The back of a child's hand, 65 mm wide, rests under the roof of a prosthetic palm shell, and it must not feel the four screws that hold a strap there. The strap, hook-and-loop tape with its loops toward the hand, lines the roof over a length of 51 mm; its inner face is 67 mm across, with 22.5 mm shoulder radii, and the screws' 9 mm washers and heads stand 2.2 mm proud of it, 24.7 mm to each side of the middle along that face and 11 and 36 mm from the rear edge. A 0.5 kg bag in the fingers presses the shell on the hand with up to 10 N, sweat is usual, and 30 are needed a year.

Screw heads 2.2 mm proud need foam well thicker than that. I choose 5 mm of firm self-adhesive foam, closed-cell so that it doesn't soak up sweat, cut from sheet and stuck to the strap, so the heads lie nearly 3 mm under its face. The adhesive touches only the tips of the strap's loops and would peel in sweat, so the pad must also be sewn to the strap, 3 mm in from its front and rear edges, before the strap is screwed in.

Four 10 mm holes clear the 9 mm washers. They narrow toward the hand once the foam is bent into the roof.

The pad is 51 mm long, like the strap, and about 63 mm across. That covers the roof and about two thirds of each shoulder, but stops before the upright sides. There the hand, at 65 mm, needs nearly all of the 67 mm.

Spread over 63 × 51 mm, 10 N is about 3 kPa.

CAD program (CadQuery, mm):

```python
"""Palm pad, bent as it lies under the roof.

The origin is on the wrist's axis, 18 mm behind the rear edge of pad and strap and 15.5 mm below the strap's inner face;
x runs toward the thumb, y toward the fingertips and z out of the back of the hand.
"""

import math
import cadquery as cq

RIM = -8
ROOM_HALF = 35
ROOM_ROOF = 17
ROOM_R = 24
ROOM_BACK = 18
STRAP_SCREW_Y = (29, 54)
STRAP_SCREW_RISE = 55
PALM_FOAM = 5
TAPE = 1.5
TAPE_WIDTH = 51

BEND_X, BEND_Z = ROOM_HALF - ROOM_R, ROOM_ROOF - ROOM_R  # the bend's axis on the thumb's side

SIDES = [0, 180]
STRAP_SEATS = [
    cq.Location((0, y, BEND_Z))
    * cq.Location((0, 0, 0), (0, 0, 1), side)
    * cq.Location((BEND_X, 0, 0))
    * cq.Location((0, 0, 0), (0, 1, 0), -90 - STRAP_SCREW_RISE)
    * cq.Location((0, 0, -ROOM_R))
    for side in SIDES
    for y in STRAP_SCREW_Y
]
PALM_PAD_AT = TAPE + PALM_FOAM / 2
PALM_PAD_SHARE = 0.72  # of the middle line from the roof's middle to the rim
PAD_HOLE = 10  # the screws' heads lie in holes, nearly 3 mm under its face

middle_r = ROOM_R - PALM_PAD_AT
outer_r = middle_r + PALM_FOAM / 2
inner_r = middle_r - PALM_FOAM / 2
middle_length = BEND_X + middle_r * math.pi / 2 + BEND_Z - RIM
bend_angle = (PALM_PAD_SHARE * middle_length - BEND_X) / middle_r


def on_bend(radius, angle):
    """A point of the bend across the hand, at an angle from the top in radians."""
    return BEND_X + radius * math.sin(angle), BEND_Z + radius * math.cos(angle)


pad = (
    cq.Workplane("XZ", origin=(0, ROOM_BACK + TAPE_WIDTH, 0))
    .moveTo(0, BEND_Z + outer_r)
    .lineTo(*on_bend(outer_r, 0))
    .threePointArc(on_bend(outer_r, bend_angle / 2), on_bend(outer_r, bend_angle))
    .lineTo(*on_bend(inner_r, bend_angle))
    .threePointArc(on_bend(inner_r, bend_angle / 2), on_bend(inner_r, 0))
    .lineTo(0, BEND_Z + inner_r)
    .close()
    .extrude(TAPE_WIDTH)
    .mirror("YZ", union=True)
)

hole_slope = math.tan(PAD_HOLE / 2 / middle_r)
for seat in STRAP_SEATS:  # the holes narrow toward the inside of the bend
    hole = (
        cq.Workplane(cq.Plane(seat))
        .ellipse(ROOM_R * hole_slope, PAD_HOLE / 2)
        .workplane(offset=2 * PALM_FOAM)
        .ellipse((ROOM_R - 2 * PALM_FOAM) * hole_slope, PAD_HOLE / 2)
        .loft()
    )
    pad = pad.cut(hole)

result = pad
```
